This end wall closes a generator set's canopy, 950 mm wide, where 1.25 m³/s of cooling air leaves through a bolted grille panel of 870 x 850, centred 435 mm above the skid, with eight M8 bolts at 0 and ±418 across, 0 and ±408 up from its centre. From the wall's middle, outer face and foot, it stands on M8 bolts at ±90 and ±270, 32 mm in; joins the side panels 50 mm in, with M8 bolts at ±440 and heights of 120, 460 and 800; and takes six M5 roof screws, 32 mm in, under a roof sheet at 1,008 with a 2 mm seal. Seen from outside, M8 bolts 175 right and 225 left, at heights of 909 and 954, carry 60% of a silencer of about 17 kg; it stands in the rain, and 300 are built yearly.

Most of this wall is a hole, so its edges have to make it stiff. The opening is 800 x 780, which keeps the air at 1.25 / 0.624 = 2 m/s and gives good access to the chamber behind. Only 75 mm of wall remains on each side.

I therefore fold the corner pillars from the same sheet: 50 mm back, then 48 inward. They stiffen the narrow sides and give the side panels a face to bolt to, without separate posts. The last folds need a gooseneck punch. At the top the pillars are mitred to meet the roof's eaves.

Flanges of 45 mm at foot and head take the deck bolts and roof screws. The wall is 1,006 high, which leaves the seal its 2 mm. The grille, side panels and roof go into clinch nuts, so each is bolted from one side. The silencer's four holes lie in the solid band above the opening.

It is 2 mm DC01, laser cut, folded and powder coated, with no welding.

The part in build123d (millimetres):

```python
"""Outlet wall."""

import math
from build123d import *

WIDTH = 950
HEIGHT = 1260
SIDE_Y = WIDTH / 2
SKID_H, ROOF_H = 250, 90
EAVE_Z = HEIGHT - ROOF_H
WALL_H = EAVE_Z - SKID_H
SHEET = 2
PLATE = 4
BEND = 2 * SHEET  # outside radius of a canopy fold
BOTH = (-1, 1)
CLEAR = {3: 3.4, 4: 4.5, 5: 5.5, 6: 6.6, 8: 9, 10: 11, 12: 13.5}  # ISO 273, medium
CLINCH = {4: (5.4, 7.9, 2), 5: (6.4, 8.7, 2), 6: (8.7, 11, 4), 8: (10.5, 12.7, 5.5)}  # hole, body, height
JAMB = 48
CORNER_W = 50
END_H = HEIGHT - SHEET - SKID_H
FLANGE_HOLE = 35
CORNER_BOLT_ZS = (120, 460, 800)
END_FOOT_BOLTS = [(x, 32) for x in (-270, -90, 90, 270)]
END_FLANGE = 45
ROOF_SCREWS = [(x, 32) for x in range(-400, 401, 160)]
ROOF_SEAL_SET = 2
OUTLET_OPENING = (800, 780)
OUTLET_Z = 435
OUTLET_BOLTS = [(a * 418, b * 408) for a in (-1, 0, 1) for b in (-1, 0, 1) if a or b]
INLET_R = 5
CRANK_Z = 525
TURBO_AT = (-150, 482)
ELBOW_R = 51
TURBO_Z = CRANK_Z + TURBO_AT[1]
PIPE_Y = -345
PIPE_Z = TURBO_Z + 2 * ELBOW_R
SADDLE_YS = (145, 545)
SADDLE_BOLTS = ((25, 50), (25, 95))
SADDLE_HOLES = [(PIPE_Y + at + y, PIPE_Z + z) for at in SADDLE_YS for y, z in SADDLE_BOLTS]
WAY = {"X": (1, 0, 0), "Y": (0, 1, 0), "Z": (0, 0, 1)}


def shifted(points, *origins):
    return [(u + du, v + dv) for du, dv in origins for u, v in points]


def outline(*corners):
    """A sketch through corners (u, v) or (u, v, radius)."""
    points, runs = [Vector(*c[:2]) for c in corners], []
    for k, (corner, point) in enumerate(zip(corners, points)):
        radius = corner[2] if len(corner) > 2 else 0
        if radius:
            back, on = (points[k - 1] - point).normalized(), (points[(k + 1) % len(points)] - point).normalized()
            half = math.acos(back.dot(on)) / 2
            reach, crown = radius / math.tan(half), radius / math.sin(half) - radius
            runs.append((point + back * reach, point + (back + on).normalized() * crown, point + on * reach))
        else:
            runs.append((point,))
    edges = []
    for run, following in zip(runs, runs[1:] + runs[:1]):
        if len(run) == 3:
            edges.append(Edge.make_three_point_arc(*run))
        if (following[0] - run[-1]).length > 1e-6:
            edges.append(Edge.make_line(run[-1], following[0]))
    return Face(Wire(edges))


def rect(u0, u1, v0, v1, radius=0):
    return outline((u0, v0, radius), (u1, v0, radius), (u1, v1, radius), (u0, v1, radius))


def oblong(size, at=(0, 0), radius=0, grow=0):
    u, v = size[0] / 2 + grow, size[1] / 2 + grow
    return rect(at[0] - u, at[0] + u, at[1] - v, at[1] + v, radius)


def disc(diameter, at=(0, 0)):
    return Face(Wire.make_circle(diameter / 2, Plane((*at, 0))))


def discs(diameter, points):
    return [disc(diameter, at) for at in points]


def folded(thickness, *line):
    """The section of a folded sheet: one face follows the line, and the metal lies to its left."""
    inside = thickness if thickness <= PLATE else 1.5 * thickness
    points = [Vector(*p) for p in line]
    lefts = [Vector(0, 0, 1).cross(b - a).normalized() for a, b in zip(points, points[1:])]
    face, back = [], []
    for point, before, after in zip(points, lefts[:1] + lefts, lefts + lefts[-1:]):
        turn = before.cross(after).Z
        radii = (0, 0) if abs(turn) < 1e-9 else (inside + thickness, inside) if turn > 0 else (inside, inside + thickness)
        other = point + (before + after) * (thickness / (1 + before.dot(after)))
        face.append((point.X, point.Y, radii[0]))
        back.append((other.X, other.Y, radii[1]))
    return outline(*face, *back[::-1])


def pad(axis, start, end, *sketches, mode=Mode.ADD):
    """Extrudes along an axis; sketches are in (y, z), (x, z) or (x, y)."""
    low = min(start, end)
    plane = {"X": Plane.YZ.offset(low), "Y": Plane.XZ.offset(-low), "Z": Plane.XY.offset(low)}[axis]
    extrude([plane * s for s in sketches], amount=abs(end - start), dir=WAY[axis], mode=mode)


def cut(axis, start, end, *sketches):
    pad(axis, start, end, *sketches, mode=Mode.SUBTRACT)


def end_wall(*openings):
    y, top, mitre_top = SIDE_Y, END_H - ROOF_SEAL_SET, WALL_H + CORNER_W - BEND - 1
    with BuildPart() as wall:
        pad("Z", BEND, mitre_top, folded(SHEET, (JAMB - y, CORNER_W), (-y, CORNER_W), (-y, 0), (y, 0), (y, CORNER_W),
                                         (y - JAMB, CORNER_W)))
        cut("X", -y, y, outline((BEND, mitre_top), (CORNER_W - BEND, WALL_H + BEND - 1), (CORNER_W - BEND, WALL_H - 1),
                                (CORNER_W, WALL_H - 1), (CORNER_W, mitre_top)))
        pad("X", BEND - y, y - BEND, folded(SHEET, (END_FLANGE, top), (0, top), (0, 0), (END_FLANGE, 0)))
        cut("Z", top - SHEET, top, *discs(CLINCH[5][0], ROOF_SCREWS))
        cut("Z", 0, SHEET, *discs(CLEAR[8], END_FOOT_BOLTS))
        cut("Y", CORNER_W - SHEET, CORNER_W,
            *discs(CLINCH[8][0], [(s * (y - FLANGE_HOLE), z) for s in BOTH for z in CORNER_BOLT_ZS]))
        cut("Y", 0, SHEET, *openings)
    return wall.part


result = end_wall(oblong(OUTLET_OPENING, (0, OUTLET_Z), INLET_R), *discs(CLINCH[8][0], shifted(OUTLET_BOLTS, (0, OUTLET_Z))), *discs(CLEAR[8], [(-y, z - SKID_H) for y, z in SADDLE_HOLES]))
```
